This part carries a pipette's disposable tip, and houses the piston and its seal. Heights run up the axis from the tip's stop shoulder, where the part ends.

- Tip: sealing bead 6.38 mm across at 7 mm, mouth 6.8 mm at 8 mm; 12 N at most to fit.
- Ejector: a sleeve, 6.8 mm inside, slides from 9 mm down to the end. Its arm runs 3.8 mm off the axis at 24 mm, 4.6 at 47, 5.2 at 80.
- Collar: end face at 122.5 mm, bore 16.3 mm, narrowing to 16.2 at 128.
- Nut: clamps upward from 119 mm; 16.4 mm opening, 19 mm bore above.
- Piston: 9.5 mm, down to 100 mm.
- Seal: foot at 119.5 mm, 11 mm sleeve, 12.8 mm flange, O-ring of 1.5 mm cord round the sleeve, 16 N spring above.

The end must bear 30 N, upward or sideways. Autoclaved at 121 °C; meets ethanol and bleach. 10,000 a year.

PVDF stands the autoclave, ethanol and bleach, and can be injection moulded. The mould splits at the flange, so no parting line crosses the tip's seat or the O-ring's bore.

- **Tip end:** 6.3 mm across, growing to 7.2 mm at 41 mm. At the bead it is 6.45 mm, a press of 0.07 mm. A 0.5 mm rounding leads it in.
- **Stem:** above 41 mm it steps out to 8.2 mm and reaches 10 mm below the barrel. A 30 N side load gives 30 x 96 / 89 = 32 MPa there. Had the lower taper run on, the stem would be 8.4 mm and see 61 MPa. The inside corner at 96 mm, where the stem meets the barrel, is rounded by 2 mm: left sharp, it can double the 32 MPa locally and take it past PVDF's limit, as PVDF yields at about 50. The rounding still leaves about 1.4 x 32 = 45 MPa, close to that limit and to be tested. A 9.3 mm stem would see 42 MPa, and 1.4 x 42 = 59 MPa at the same rounding. At 41 mm, below the step, the side load gives 30 x 41 / 31.4 = 39 MPa, to be tested too. The stem clears the ejector's arm by 0.3 mm at the step, and by 0.4 mm or more from 47 mm up.
- **Seal seat:** the 13.4 mm counterbore leaves the 1.5 mm cord a 1.2 mm gap, a squeeze of 20 %. Its mouth opens to 14.2 mm to let the O-ring in.
- **Joint:** an 18.6 mm flange, 3.5 mm thick, is clamped by the nut; a spigot with 0.05 mm a side centres the shaft.

CAD program (CadQuery, mm):

```python
"""Tip shaft."""

import cadquery as cq

COLLAR_BORE = 16.3
COLLAR_END = 122.5
SEAL_Y = 119.5
GLAND_D = 13.4
END_D = 6.3  # lands on the tip's shoulder; the shaft is then 6.45 across in the bead, 0.07 of press
STEP_Y, STEP_DS, STEM_D, BARREL_Y, BARREL_D = 41, (7.2, 8.2), 10, 97, 16
STEM_R = 2  # a sharp corner under the barrel could double the bending stress
FLANGE_D, FLANGE_T, SHAFT_TOP, CHAMBER_D, CHAMBER_Y, BORE_DS = 18.6, 3.5, 128, 10.2, 99.4, (3.6, 5.6)
SPIGOT_D = COLLAR_BORE - 0.1  # centres the shaft


def turned(*outline):
    """A round piece about z, from its (radius, z) outline."""
    return cq.Workplane("XZ").polyline(outline).close().revolve(360, (0, 0, 0), (0, 1, 0))


seat = COLLAR_END - FLANGE_T
shaft = turned(
    (BORE_DS[0] / 2, 0), (END_D / 2, 0), (STEP_DS[0] / 2, STEP_Y), (STEP_DS[1] / 2, STEP_Y + 1.5), (STEM_D / 2, BARREL_Y - 1), (BARREL_D / 2 - 0.2, BARREL_Y),
    (BARREL_D / 2 + 0.05, seat), (FLANGE_D / 2, seat), (FLANGE_D / 2, COLLAR_END), (SPIGOT_D / 2, COLLAR_END), (SPIGOT_D / 2 - 0.055, SHAFT_TOP),
    (GLAND_D / 2 + 0.4, SHAFT_TOP), (GLAND_D / 2 + 0.07, SHAFT_TOP - 1.2), (GLAND_D / 2, SEAL_Y), (CHAMBER_D / 2 + 0.1, SEAL_Y), (CHAMBER_D / 2 - 0.1, CHAMBER_Y),
    (BORE_DS[1] / 2, CHAMBER_Y - 1),
)
shaft = shaft.faces("<Z").edges(cq.selectors.RadiusNthSelector(-1)).fillet(0.5)  # leads into the tip
shaft = shaft.edges(cq.selectors.NearestToPointSelector((0, 0, BARREL_Y - 1))).fillet(STEM_R)  # where the stem meets the barrel

result = shaft
```
